A floating syringe unit of about 3.8 N rests partly on a coil spring, and this part supports the spring and lets a technician set its force near 3 N by hand, to about 0.1 N. It sits in an M5 thread through a 6 mm aluminium ledge. The spring is 9.6 mm outside and 8.4 mm inside, 37.5 mm long when free, and gives 0.13 N/mm; its upper end is in a 10.2 mm pocket whose floor is 19.4 mm above the ledge when the unit is down, with the pocket's mouth at 11.4 mm. Two 5 mm rods pass 8.75 mm to either side and 2.5 mm in front of the thread's axis, and a 10 mm nut sits 9.5 mm to the right and 6.5 mm behind. Forty a year, indoors.

For 3 N the spring is squeezed by 23 mm to about 14.4 mm, so its seat belongs 5 mm above the ledge. The seat is the top of a 2.5 mm rim, which leaves 2.5 mm under the rim for turning it down. One turn of the M5 thread is 0.8 mm, or 0.1 N.

The rim is also the grip, to be knurled. At 11 mm it carries the whole spring and still clears the rods and the nut by about 1 mm.

A spigot of 8.2 mm, 5 mm high, stands inside the spring and keeps it upright while the unit is lowered onto it. It ends 1.4 mm below the pocket's mouth.

The threaded end is 8.5 mm long and fills the ledge at this setting. The spring's load keeps the thread from turning, so there is no lock nut.

Turned brass runs smoothly in an aluminium thread without seizing.

CAD program (FreeCAD, mm):

```python
"""Spring adjuster. z = 0 is the underside of the rim, 2.5 above the ledge at the 3 N setting; +z points up into the spring."""

import FreeCAD as App
import Part
from FreeCAD import Vector

PITCH = {2: 0.4, 2.5: 0.45, 3: 0.5, 4: 0.7, 5: 0.8, 6: 1.0, 8: 1.25}
EDGE = 0.5
RELIEF = 2  # of a thread at a shoulder
ADJUSTER_D = 5
ADJUSTER_L = 8.5
ADJUSTER_RIM = (11, 2.5)
ADJUSTER_SPIGOT = (8.2, 5)


def turned(profile):
    """A face for revolving about Z, from (radius, z) corners."""
    points = [Vector(r, 0, z) for r, z in profile]
    return Part.Face(Part.makePolygon(points + points[:1]))


def stud_profile(d, length):
    """A threaded end under z = 0, with its chamfer and its relief."""
    root = round(d / 2 - 0.7 * PITCH[d], 1)
    return [(0, -length), (root, -length), (d / 2, d / 2 - root - length), (d / 2, -RELIEF), (root, -RELIEF), (root, 0)]


ADJUSTER_H = ADJUSTER_RIM[1] + ADJUSTER_SPIGOT[1]
ADJUSTER_PROFILE = [*stud_profile(ADJUSTER_D, ADJUSTER_L), (ADJUSTER_RIM[0] / 2, 0), (ADJUSTER_RIM[0] / 2, ADJUSTER_RIM[1]), (ADJUSTER_SPIGOT[0] / 2, ADJUSTER_RIM[1]),
                    (ADJUSTER_SPIGOT[0] / 2, ADJUSTER_H - EDGE), (ADJUSTER_SPIGOT[0] / 2 - EDGE, ADJUSTER_H), (0, ADJUSTER_H)]

# turned by its knurled rim until the spring carries about 3 N of the syringe unit; the spring's load keeps it (the knurl is not drawn)
result = turned(ADJUSTER_PROFILE).revolve(Vector(0, 0, 0), Vector(0, 0, 1), 360)
Part.show(result)
```
